When an installer shortens our 250 V busbar with pliers, the live cut end, left or right, needs a push-on cover. It must be V-0 and hold against a 10 N pull.

The stub is a plastic trough, 10.6 mm wide at the rim and 4.8 high, narrowing by 1 degree a side towards its closed floor. Its walls are 0.8 thick, and the outer edges of its floor are broken by 0.3 or more. The rim seats on a flat housing, so nothing may pass it. Measure from the nominal cut, the centre line and the rim. The outside is clear for 2.4 mm behind the cut. Inside, a rib 0.8 thick starts 1.2 behind the cut on each wall. From 2.3 to 3.1 off centre its top is 1.8 below the rim; further out, 1.1 below. Another pair may start at 4.4. Copper fills the middle, up to 2.5 below the rim. Cuts may be 1 mm out. We need 80,000 a year.

A hand-cut face is no stop, so the cap locates on the ribs. It is a hood of V-0 PA6 and is open towards the housing. Its end wall is 0.8 mm thick; draft leaves the roof and cheeks 0.73 to 0.77 mm, and the prongs narrow to 0.5 mm at their tips, so the grade must be V-0 at 0.5 mm. Inside it is 4 mm deep: 2.4 mm overlaps the stub and 1.6 mm is air, so a cut 1 mm long still clears.

Two prongs, 0.8 mm thick and 1.8 mm high, ride on the ribs' low parts and keep the roof against the trough's floor. Each has a stop in front of the rib and a square-backed barb that catches its higher part by 0.4 mm. Springing past takes about 3.5% strain at the root, as a plain beam 3.7 mm long. The prongs end 4.1 mm behind the cut, short of the next ribs. Whether they hold 10 N must be tested.

The cap is symmetric, to fit both ends. It is injection moulded along the prongs, with one slide for the backs of the barbs.

The part in FreeCAD (millimetres):

```python
"""End cap: x from the centre line, y from the inside of the roof, z from the inside of the end wall.

The stub's rim lies at y = HEIGHT, the nominal cut at z = CAP_RELIEF.
"""

import FreeCAD as App
import Part
from FreeCAD import Vector
from math import radians, tan

WIDTH, HEIGHT = 14, 4.8
POCKET_OUT = 3.4
CHANNEL_W = WIDTH - POCKET_OUT
WALL = 0.8
DRAFT, SHUT_OFF = 1, 3  # degrees, on walls and where the mould's halves meet
DRAFT_SLOPE, SHUT_SLOPE = tan(radians(DRAFT)), tan(radians(SHUT_OFF))
EDGE_CHAMFER = 0.5
EDGE_R = 0.3
NOTCH_SPACING = 3.2
LEAD_IN = 0.2
CAP_DEPTH = 4
CAP_RELIEF = 1.6  # air between end wall and cut; the rest of the hood overlaps the stub
CAP_INSIDE = CHANNEL_W  # snug at the rim, where the cut walls give
PRONG_L, PRONG_SPACING = 5.7, 5.4
PRONG_W, PRONG_H = 0.8, 1.8  # on edge, so that they spring sideways and reach down to the ribs
BARB, BARB_LAND, BARB_PLAY, STOP_H = 0.45, 0.2, 0.1, 0.5
CAP_OPEN_SIDE = App.Placement(Vector(0, HEIGHT, -WALL), App.Rotation(Vector(1, 0, 0), SHUT_OFF - 90))
RIB_T = 0.8
PRONG_IN, PRONG_OUT = (PRONG_SPACING - PRONG_W) / 2, (PRONG_SPACING + PRONG_W) / 2
STOP_Z = CAP_RELIEF + (NOTCH_SPACING - RIB_T) / 2
BARB_Z = STOP_Z + RIB_T + BARB_PLAY


def drafted_box(width, low, neutral, angle):
    """A box from low (in y and z) up to CAP_DEPTH, widening upward, with its nominal size at z = neutral."""
    slope = tan(radians(angle))
    d1, d2 = (low - neutral) * slope, (CAP_DEPTH - neutral) * slope
    x, y1, y2 = width / 2, low, low + 2 * HEIGHT
    # The wedge tapers along its y, which is then turned up to z
    wedge = Part.makeWedge(-x - d1, low, -y2 - d1, -y2 - d2, -x - d2,
                           x + d1, CAP_DEPTH, -y1 + d1, -y1 + d2, x + d2)
    wedge.rotate(Vector(0, 0, 0), Vector(1, 0, 0), 90)
    return wedge


def roof_corners(shape):
    """The two upright edges at the low y side."""
    return [e for e in shape.Edges if e.BoundBox.ZLength > CAP_DEPTH / 2 and e.CenterOfMass.y < HEIGHT]


def cap_room():
    """The room for the stub."""
    room = drafted_box(CAP_INSIDE, 0, 0, DRAFT / 2)
    return room.makeFillet(EDGE_R, roof_corners(room))


room = cap_room()

# A hood of end wall, roof and two cheeks, open toward the housing
cap = drafted_box(CAP_INSIDE + 2 * WALL, -WALL, CAP_DEPTH, DRAFT)
cap = cap.makeChamfer(EDGE_CHAMFER, [e for e in cap.Edges if abs(e.CenterOfMass.z + WALL) < 1e-5])
cap = cap.makeFillet(EDGE_R, roof_corners(cap))
beyond = Part.makeBox(2 * WIDTH, 2 * WIDTH, 2 * WIDTH, Vector(-WIDTH, -WIDTH, 0))
beyond.Placement = CAP_OPEN_SIDE
cap = cap.cut(beyond).cut(room)
mouth = [e for e in cap.Edges if abs(e.CenterOfMass.z - CAP_DEPTH) < 1e-5 and e.Length > 2 * WALL]
cap = cap.makeChamfer(LEAD_IN, [e for e in mouth if abs(e.CenterOfMass.x) < (CAP_INSIDE + WALL) / 2
                                and e.CenterOfMass.y > -WALL / 2])

# Two prongs ride on the ribs' low parts and keep the roof on the trough's floor. Each springs inward
# past its rib, and then holds it between a square-backed barb and a stop
top, taper = HEIGHT - WALL * SHUT_SLOPE, PRONG_L * DRAFT_SLOPE
under, crest = top - PRONG_H, PRONG_OUT + BARB

plan = [(0, -WALL / 2), (CAP_INSIDE / 2, -WALL / 2), (CAP_INSIDE / 2, 0),
        (PRONG_OUT, 0), (PRONG_OUT - BARB_Z * DRAFT_SLOPE, BARB_Z), (crest, BARB_Z),
        (crest, BARB_Z + BARB_LAND), (PRONG_OUT - LEAD_IN, PRONG_L), (PRONG_IN + taper, PRONG_L),
        (PRONG_IN, 0), (0, 0)]
prong = Part.Face(Part.makePolygon([Vector(x, 0, z) for x, z in plan + plan[:1]])).extrude(Vector(0, HEIGHT, 0))
roots = [e for e in prong.Edges if e.BoundBox.YLength > HEIGHT / 2 and abs(e.CenterOfMass.z) < 1e-5
         and min(abs(e.CenterOfMass.x - PRONG_IN), abs(e.CenterOfMass.x - PRONG_OUT)) < 1e-5]
prong = prong.makeFillet(EDGE_R, roots)

side = [(top, 0), (top - taper, PRONG_L), (under + taper + LEAD_IN, PRONG_L), (under + taper, PRONG_L - LEAD_IN),
        (under + STOP_Z * DRAFT_SLOPE, STOP_Z), (under - STOP_H + STOP_Z * DRAFT_SLOPE, STOP_Z), (under - STOP_H, 0)]
prong = prong.common(
    Part.Face(Part.makePolygon([Vector(0, y, z) for y, z in side + side[:1]])).extrude(Vector(CAP_INSIDE, 0, 0)))

cap = cap.multiFuse([prong, prong.mirror(Vector(0, 0, 0), Vector(1, 0, 0))]).removeSplitter()

result = cap
Part.show(result)
```
